An air cylinder hangs from this beam between two side plates. Datum: mid-span, on the line midway between the end screws, at the underside.

1. The plates' inner faces are 460 mm apart. Two M6 screws enter each end, 15 mm either side of the line and 10 mm up.
2. The cylinder's axis is 60 mm right and 9 mm behind. It has a 16 mm spigot, 4 mm high, and four M5 threads on a 28 mm circle. The screws come from above and are 30 mm long; 10 mm must project.
3. The cylinder pushes up with 160 N, or 480 N if its regulators fail.
4. Seven cables and two air tubes, each 3 to 4 mm thick, rise together 165 mm left, on the line, through a 28 mm way.
5. Guard panes screw to the back, 25 mm behind, with M4 at −200, −90, 20, 100 and 200 mm, 10 mm up.
6. A front panel stands 28 mm ahead; the gap must stay under 4 mm.
7. Yearly need: 40.

The beam also closes the space between panes and front panel, so its width follows from them: 25 mm back to the panes and 25 mm forward, which leaves a 3 mm gap to the front panel.

The screws' length sets the thickness at 20 mm. At 160 N, taken at mid-span, the sag is 160 × 460³/(48 × 69,000 × 33,333) = 0.14 mm. With the regulators failed, 480 N gives about 51 N m at the cylinder. The 16 mm bore leaves 34 mm of width there, so the stress is 23 MPa, far below what 6061-T6 bears.

I mill it all over, because its length sets the distance between the side plates. The spigot's bore and the cable way go right through, each with a small lead-in below. The end threads are 14 mm deep and those for the panes 9.5 mm.

Left open, the cable way would be a hole in the guard. The cables and tubes fill only 88 of its 616 mm²; pushed aside, they leave at least 13 mm, where a finger can get through toward the moving table behind the panes. So I close the way with a split rubber plug, 20 mm long, with a hole to the size of each cable and tube. Each hole is slit to the rim, so the plug goes round them once they're drawn through, and is pushed in from below before the machine runs. It's 28.5 mm across, to grip the bore, and starts in the 29 mm lead-in. A collar 36 mm across and 3 mm thick lies under the beam, so that a finger can't push the plug up and out. Flush with the top, it also keeps them off the bore's upper edge.

CAD program (CadQuery, mm):

```python
"""Cross beam."""

import cadquery as cq
from math import ceil

PITCH = {4: 0.7, 6: 1}
CLEARANCE = {5: 5.5}
LEAD_IN = 0.5


def seat(part, points, d):
    """A bore that takes a bearing, pilot or pin, with its lead-in."""
    return part.pushPoints(points).cskHole(d, d + 2 * LEAD_IN, 90)


def tapped(part, points, size, depth):
    """A blind thread; its core hole goes three pitches further."""
    return part.pushPoints(points).cboreHole(round(size - PITCH[size], 2), size, depth, depth + 3 * PITCH[size])


def thread_depth(size, length, grip, sunk=0):
    """Full thread: a pitch and a half past the tip."""
    return ceil(2 * (length + sunk - grip + 1.5 * PITCH[size])) / 2


WORK_X = 60
RISER_X = -165
RISER_D = 28
INSIDE_X = 230
SIDE_T = 24
ACTUATOR_Y = 57
CROSS_BEAM_W, CROSS_BEAM_T, CROSS_BEAM_Y = 50, 20, 48  # it leaves 3 to the front panel, and so roofs the space between that and the panes
PILOT_D = 16
PANE_T = 4

WORK_Y = ACTUATOR_Y - CROSS_BEAM_Y
CROSS_BEAM_SCREW_DEPTH = thread_depth(6, 30, SIDE_T, 6.5)
PANE_TOP_SCREW_DEPTH = thread_depth(4, 12, PANE_T)

UNDERSIDE = cq.Workplane("YX")  # local x runs along y
TOP = cq.Workplane("XY", origin=(WORK_X, WORK_Y, CROSS_BEAM_T))
LEFT = cq.Workplane("ZY", origin=(-INSIDE_X, 0, CROSS_BEAM_T / 2))
RIGHT = cq.Workplane("YZ", origin=(INSIDE_X, 0, CROSS_BEAM_T / 2))
FAR = cq.Workplane("ZX", origin=(0, CROSS_BEAM_W / 2, CROSS_BEAM_T / 2))

part = cq.Workplane("XY").rect(2 * INSIDE_X, CROSS_BEAM_W).extrude(CROSS_BEAM_T)
part = seat(part.copyWorkplane(UNDERSIDE), [(WORK_Y, WORK_X)], PILOT_D)
part = seat(part.copyWorkplane(UNDERSIDE), [(0, RISER_X)], RISER_D)  # a split rubber plug closes it round the cables and tubes

# Hanger screws
part = part.copyWorkplane(TOP).polarArray(14, 45, 360, 4).hole(CLEARANCE[5])

# Cross beam screws
part = tapped(part.copyWorkplane(LEFT), [(0, -15), (0, 15)], 6, CROSS_BEAM_SCREW_DEPTH)
part = tapped(part.copyWorkplane(RIGHT), [(-15, 0), (15, 0)], 6, CROSS_BEAM_SCREW_DEPTH)

# Pane top screws
part = tapped(part.copyWorkplane(FAR), [(0, x) for x in (-200, -90, 20, 100, 200)], 4, PANE_TOP_SCREW_DEPTH)

result = part
```
